A side camera on a scrubber robot sits on this cover, which also shields the tank's flank round it from trolleys. Coordinates are x forward, y left, z up from the floor under the drive axle. The flank passes through softly rounded corners (247, 259, 830), (120, 248, 808), (−24, 212, 742), (−82, 255, 738), (−142, 219, 738), then (247, 274, 858), (112, 275, 844), (−28, 268, 788), (−82, 254, 776), (−142, 219, 776). Above and below it is nearly upright, and it turns behind to (−166, 156). M5 inserts sit at (114.1, 273.4, 862), (−132.5, 218.2, 682) and (−132.5, 217.5, 884), square to the flank. The camera's flat foot, 88 × 16 mm, is centred at (20.3, 261.1, 790.6), facing (19, 70, −67); its two M5 screws lie 38 mm either side along (76, 10, 32) and go into the tank. Its lead has an M8 plug, which passes through a tube across the tank, 12 mm in bore, along y at x 19, z 794. A handle hub reaches x −168 at z 792. Yearly need: 1,200.

The cover has to follow a doubly curved flank and give the camera a seat, which suits an injection moulding in ABS. The wall is 3 mm and stands 0.4 mm off the tank's nominal surface. All of it can be drawn outward from the tank, so the edges have 3 degrees of draft that way and the rear wrap stops at y 178, short of any undercut.

A band raised by 1.2 mm surrounds the camera. It follows the flank's curve and twist, so on the band alone the camera's flat foot would come down only at its lower front corner and stand about 0.8 mm clear at both screws, which would tilt the camera as they are tightened. The band therefore carries a flat pad of about 91 × 19 mm in the plane of the foot. A hollow behind it keeps the wall there at 3 mm. The hollow ends short of the screws: at least 12 mm across round each one stays solid, so that the screws don't bend the pad into the hollow. The sides of pad and hollow run outward from the tank like the cover's edges, as sides square to the foot would be undercut. The lower edge climbs from z 668 at the rear to z 824 in front, so the cover takes in the camera's downward-facing slope and leaves the hollow under it open.

The five 5.5 mm screw holes and the 12 mm hole for the M8 plug point in several directions, square to the surface. Moulding them would take slides in the tool, so they are drilled afterwards. The 12 mm hole lies 45 degrees off the tank's tube, which leaves a straight way of only 6.4 mm, so the plug must go through the cover and into the tube before the cover is screwed on.

The part in CadQuery (millimetres):

```python
"""Left upper trim."""

import math
import cadquery as cq

CLEAR = 5.5  # ISO 273 medium clearance hole, M5

SKIN_Z = 234  # lower edge of tank and shroud, top of the deck plate
RIM_Z = 912
RAKE = 4  # the tank's rim and the lid rise toward the rear; their heights hold at the tank's front
SOFT = 999  # a blend that takes all the room it has
TANK_FRONT, TANK_REAR = 247, -166
TANK_GAP, NEST_Y = 36, 156  # the solution tank is moulded as two saddles, so that two mould halves form the scoops
TANK_FOOT = [(247, 278), (110, 280), (-25, 272), (-88, 256), (-142, 220)]
TANK_CROWN = [(247, 274), (112, 275), (-28, 268), (-82, 254), (-142, 219)]
TANK_ROWS = [  # the flank's corners, then the y and z of the inner wall
    ([(x, y, SKIN_Z) for x, y in TANK_FOOT], TANK_GAP, SKIN_Z),
    ([(x, y, 262) for x, y in TANK_FOOT], TANK_GAP, 312),
    ([(x, y, 270) for x, y in TANK_FOOT], NEST_Y, 322),
    ([(247, 278, 427), (110, 280, 453), (-25, 271, 480), (-86, 256, 488), (-142, 220, 488)], NEST_Y, 470),
    ([(247, 258, 500), (110, 247, 523), (-27, 210, 548), (-84, 256, 548), (-142, 220, 548)], NEST_Y, 540),
    ([(247, 259, 830), (120, 248, 808), (-24, 212, 742), (-82, 255, 738), (-142, 219, 738)], NEST_Y, 770),
    ([(x, y, z) for (x, y), z in zip(TANK_CROWN, (858, 844, 788, 776, 776))], NEST_Y, 810),
    ([(x, y, 866) for x, y in TANK_CROWN], NEST_Y, 866),
]
TANK_CORNERS, TANK_LEVELS = [19, SOFT, 20, 18, SOFT, 30, 24], [14, 14, 16, 14, 22, 18, 16, 4, 14]
TRIM_T, TRIM_GAP = 3, 0.4
UPPER_TRIM = [(-175, 668), (-36, 668, 4), (-22, 736, 14), (183, 824, 4), (176, 877, 4), (-175, 898)]  # x and z
TRIM_BAND, BAND_H = [(-84, 650), (20, 650), (82, 770), (64, 826, 8), (-84, 762, 16)], 1.2  # raised round the side camera
UPPER_INBOARD = 178
CAMERA_PAD, PAD_HOLLOW = (-45, 45, -9, 9), (-30, 30, -6, 4)  # along and across the camera's foot; the hollow ends short of its screws
LIGHT = 3


def spot(point, way):
    """Where a fastener's head bears, and the way it faces."""
    return cq.Location(cq.Plane(origin=point, normal=way))


# the trim is drawn on the right side and mirrored at the end
TRIM_SCREWS = [spot((x, -y, z), (a, -b, 0)) for x, y, z, a, b in ((114, 276.9, 862, -0.02, 1), (-135.1, 220.5, 682, -0.74, 0.67), (-135.1, 219.9, 884, -0.73, 0.68))]
SIDE_CAMERA = cq.Location(cq.Plane((20.1, -260.3, 791.4), (76, -10, 32), (19, -70, -67))) * cq.Location((0, 0, BAND_H))
CAMERA_WAY = 12
CAMERA_SCREWS = [SIDE_CAMERA * cq.Location((x, 0, LIGHT)) for x in (-38, 38)]


def spans(lengths, blends, closed):
    """The flats and blends along a polygon, each as three places (corner number and fraction)."""
    count, out, cuts = len(blends), [], []
    for k, length in enumerate(lengths):
        a, b = blends[k] / length, blends[(k + 1) % count] / length
        if a + b > 0.9:
            a = 0.5 if min(a, b) >= 0.5 else min(a, 0.5) if a < b else 1 - min(b, 0.5)
            b = 1 - a
        cuts.append((a, b))
    for k in range(count) if closed else range(1, count - 1):
        a, b = cuts[k]
        out.append((k - cuts[k - 1][1], k, k + a))
        if a + b < 0.999 and (closed or k < count - 2):
            out.append((k + a, k + (1 + a - b) / 2, k + 1 - b))
    return out


def shares(span, t, count):
    """What each corner gives to the point at t on a span, and to the direction there."""
    point, way = {}, {}
    for place, p, w in zip(span, ((1 - t) ** 2, 2 * t * (1 - t), t * t), (t - 1, 1 - 2 * t, t)):
        for k, f in ((math.floor(place), 1 - place % 1), (math.floor(place) + 1, place % 1)):
            point[k % count] = point.get(k % count, 0) + p * f
            way[k % count] = way.get(k % count, 0) + w * f
    return point, way


def control(a, b, c):
    """Control points of the parabola through three points."""
    return [a, b * 2 - (a + c) * 0.5, c]


def section(patches, t):
    """The closed wire of parabolas at t on the way up a ring of patches."""
    return cq.Wire.assembleEdges(
        [
            cq.Edge.makeBezier([a * (1 - t) ** 2 + b * (2 * t * (1 - t)) + c * t**2 for a, b, c in columns])
            for columns in patches
        ]
    )


def skin(rows, corners, levels, wall=0):
    """A loft through sections, its corners and levels blended and its two flat ends rounded; wall moves it inward."""
    loops = [[cq.Vector(*p) for p in r] for r in rows]

    def facing(loop):
        return sum((p.cross(q) for p, q in zip(loop, loop[1:] + loop[:1])), cq.Vector()).normalized()

    def inset(loop, by):
        ways = [(q - p).normalized() for p, q in zip(loop, loop[1:] + loop[:1])]
        return [p + facing(loop).cross(a + b) * (by / (1 + a.dot(b))) for p, a, b in zip(loop, ways[-1:] + ways, ways)]

    net = [inset(loops[0], levels[0]), *loops, inset(loops[-1], levels[-1])]
    n, m = len(corners), len(net)
    round_ = spans([sum((r[(k + 1) % n] - r[k]).Length for r in loops) / len(loops) for k in range(n)], corners, True)
    along = spans([levels[0], *(sum((q - p).Length for p, q in zip(a, b)) / n for a, b in zip(loops, loops[1:])), levels[-1]], [0, *levels, 0], False)

    def blend(u, v):
        return sum((net[j][i] * (a * b) for i, a in u.items() for j, b in v.items()), cq.Vector())

    inward = -wall * math.copysign(1, facing(loops[0]).dot(loops[1][0] - loops[0][0]))
    steps = (0, 0.5, 1)
    faces, rims = [], []
    for r in along:
        vs = [shares(r, t, m) for t in steps]
        patches = []
        for s in round_:
            us = [shares(s, t, n) for t in steps]
            grid = [control(*(blend(u, v) + blend(du, v).cross(blend(u, dv)).normalized() * inward for u, du in us)) for v, dv in vs]
            patches.append([control(*column) for column in zip(*grid)])
        sections = [section(patches, k / 8) for k in range(9)]
        ring = cq.Solid.makeLoft(sections)
        faces += [f for f in ring.Faces() if len(f.Edges()) == 4]  # the sides, without end caps
        rims += [sections[0], sections[-1]]
    faces += [cq.Face.makeFromWires(rim) for rim in (rims[0], rims[-1])]
    return cq.Solid.makeSolid(cq.Shell.makeShell(faces))


def shifted(points, by):
    """Corners (x, y, radius) moved to the right of their way by a distance, their radii with them."""
    out = []
    for k, p in enumerate(points):
        here = cq.Vector(*p[:2])
        a = (here - cq.Vector(*points[k - 1][:2])).normalized()
        b = (cq.Vector(*points[(k + 1) % len(points)][:2]) - here).normalized()
        moved = here + cq.Vector(a.y + b.y, -a.x - b.x) * (by / (1 + a.dot(b)))
        out.append((moved.x, moved.y, max(p[2] + by * math.copysign(1, a.cross(b).z), 0.5) if len(p) > 2 and p[2] else 0))
    return out


def outline(points, grow=0):
    """A wire through corners (x, y) or (x, y, radius); grow moves it outward."""
    if sum(a[0] * b[1] - a[1] * b[0] for a, b in zip(points, [*points[1:], points[0]])) < 0:
        points = points[::-1]
    points, marks = shifted(points, grow), []
    for k, (x, y, r) in enumerate(points):
        here = cq.Vector(x, y)
        a, b = ((cq.Vector(*points[j % len(points)][:2]) - here).normalized() for j in (k - 1, k + 1))
        half = a.getAngle(b) / 2
        marks.append((here + a * (r / math.tan(half)), here + (a + b).normalized() * (r / math.sin(half) - r), here + b * (r / math.tan(half))) if r else (here,))
    edges = []
    for mark, after in zip(marks, marks[1:] + marks[:1]):
        if len(mark) > 1:
            edges.append(cq.Edge.makeThreePointArc(*mark))
        if (mark[-1] - after[0]).Length > 1e-6:
            edges.append(cq.Edge.makeLine(mark[-1], after[0]))
    return cq.Wire.assembleEdges(edges)


def drill(spots, d, depth=10, above=1):
    """Holes along each fastener, from above its head's seat to a depth below it."""
    return [cq.Solid.makeCylinder(d / 2, depth + above, cq.Vector(0, 0, -depth)).moved(p) for p in spots]


def saddle_body(wall=0):
    """The right saddle of the tank, its skin moved inward by wall."""
    rows = [[(x, -y, z) for x, y, z in (*flank, (TANK_REAR, inner, level), (TANK_FRONT, inner, level))] for flank, inner, level in TANK_ROWS]
    rows.append([(x, y, RIM_Z + (TANK_FRONT - x) * math.tan(math.radians(RAKE))) for x, y, _ in rows[-1]])
    return cq.Workplane(obj=skin(rows, TANK_CORNERS, TANK_LEVELS, wall))


def trim_prism(points, inboard):
    """A trim's outline, drawn out from the tank with draft."""
    ends = [
        outline(points, (270 - y) * math.tan(math.radians(3))).moved(cq.Location(cq.Plane.named("XZ", (0, -y, 0))))
        for y in (inboard, 290)
    ]
    return cq.Workplane(obj=cq.Solid.makeLoft(ends, True))


def camera_seat(x0, x1, y0, y1, depth=0):
    """What lies behind a rectangle at a depth under the right camera's foot, its sides drawn out from the tank with draft."""
    place = SIDE_CAMERA * cq.Location((0, 0, -depth))
    corners = [(place * cq.Location((x, y, 0))).toTuple()[0] for x, y in ((x0, y0), (x1, y0), (x1, y1), (x0, y1))]
    behind = cq.Solid.makeBox(120, 80, 20, cq.Vector(-60, -40, -20)).moved(place)
    return trim_prism([(x, z, 2) for x, _, z in corners], UPPER_INBOARD).intersect(cq.Workplane(obj=behind))


band = saddle_body(-TRIM_GAP - TRIM_T - BAND_H).intersect(trim_prism(TRIM_BAND, UPPER_INBOARD), clean=False)

cover = (
    saddle_body(-TRIM_GAP - TRIM_T)
    .union(band, clean=False)
    .union(camera_seat(*CAMERA_PAD), clean=False)  # flat, as the band is curved and twisted
    .intersect(trim_prism(UPPER_TRIM, UPPER_INBOARD), clean=False)
    .cut(saddle_body(-TRIM_GAP), clean=False)
    .cut(camera_seat(*PAD_HOLLOW, TRIM_T), clean=False)
)
for hole in drill(TRIM_SCREWS + CAMERA_SCREWS, CLEAR, 9) + drill([SIDE_CAMERA], CAMERA_WAY, 9):
    cover = cover.cut(cq.Workplane(obj=hole), clean=False)

result = cover.mirror("XZ")
```
